Customers screw their rod eye onto the tip of our electric cylinder, and that tip is a separate piece. Zero is the end face of the hollow rod, 19.97 mm across; outwards is positive.

The rod offers an M16 x 1 thread, 21 mm deep. The eye needs an M16 x 1.5 stud, 32 mm long, and the user holds the tip with a 17 mm spanner while tightening it. With the rod fully in, the cylinder's nose stands 2 mm behind zero. During assembly a 20.04 mm plain bush and a rubber wiper are pushed over the tip onto the rod, and neither may be scratched. Only the thread centres the tip, so expect it to sit slightly off the rod's axis.

Load: 2,030 N, push and pull. Exposed to indoor dust and damp hands. 1,000 a year.

It is two threads and a head, so I turn it from free-cutting steel, which threads cleanly and fast. Nickel plating protects the part that stays outside.

The head is 19.6 mm across, 0.37 under the rod. Sitting a little off centre, it still stays inside the rod's outline, so the bush passes without catching. A 0.5 mm chamfer on the head and 1 mm on the thread's tip lead bush and wiper on.

The head is 13 mm long, with flats 17 mm across over its outer 10 mm. They start 3 mm from the rod's end, so a spanner reaches them with the rod fully in.

The eye's thread is 32 mm long, including a 3 mm relief of 13.7 mm diameter. That is the smallest section: 147 mm², 14 MPa at 2,030 N. The tail is 18 mm long with a 2 mm relief, so the shoulder pulls up flat against the rod.

CAD program (CadQuery, mm):

```python
"""Rod end."""

import cadquery as cq

ROD_SIZE = 20
RELIEF_W = 2
STUD_D = 16
STUD_L = 32
STUD_RELIEF_D = 13.7
STUD_RELIEF_W = 3
HEAD_L, HEAD_CHAMFER, FLATS, FLATS_L = 13, 0.5, 17, 10
HEAD_D = 19.6  # under the rod's size: only a thread centres the head, and the bush slides over it
TAIL_D = 16
TAIL_L = 18
TAIL_RELIEF_D = 14.5

run_out = (ROD_SIZE - FLATS) / 2

end = (
    cq.Workplane("XY", origin=(0, 0, -TAIL_L))
    .circle(TAIL_D / 2)
    .extrude(TAIL_L - RELIEF_W)
    .faces("<Z")
    .edges()
    .chamfer(1)
    .faces(">Z")
    .workplane()
    .circle(TAIL_RELIEF_D / 2)
    .extrude(RELIEF_W)
    .faces(">Z")
    .workplane()
    .circle(HEAD_D / 2)
    .extrude(HEAD_L)
    .faces(">Z")
    .edges()
    .chamfer(HEAD_CHAMFER)  # leads bush and wiper on
    .faces(">Z")
    .workplane()
    .circle(STUD_RELIEF_D / 2)
    .extrude(STUD_RELIEF_W)
    .faces(">Z")
    .workplane()
    .circle(STUD_D / 2)
    .extrude(STUD_L - STUD_RELIEF_W)
    .faces(">Z")
    .edges()
    .chamfer(1)
)

# spanner flats that run out at 45 degrees
flat = (
    cq.Workplane("YZ")
    .polyline(
        [
            (FLATS / 2, HEAD_L),
            (FLATS / 2, HEAD_L - FLATS_L),
            (ROD_SIZE / 2, HEAD_L - FLATS_L - run_out),
            (ROD_SIZE / 2, HEAD_L),
        ]
    )
    .close()
    .extrude(ROD_SIZE, both=True)
)

result = end.cut(flat).cut(flat.mirror("XZ"))
```
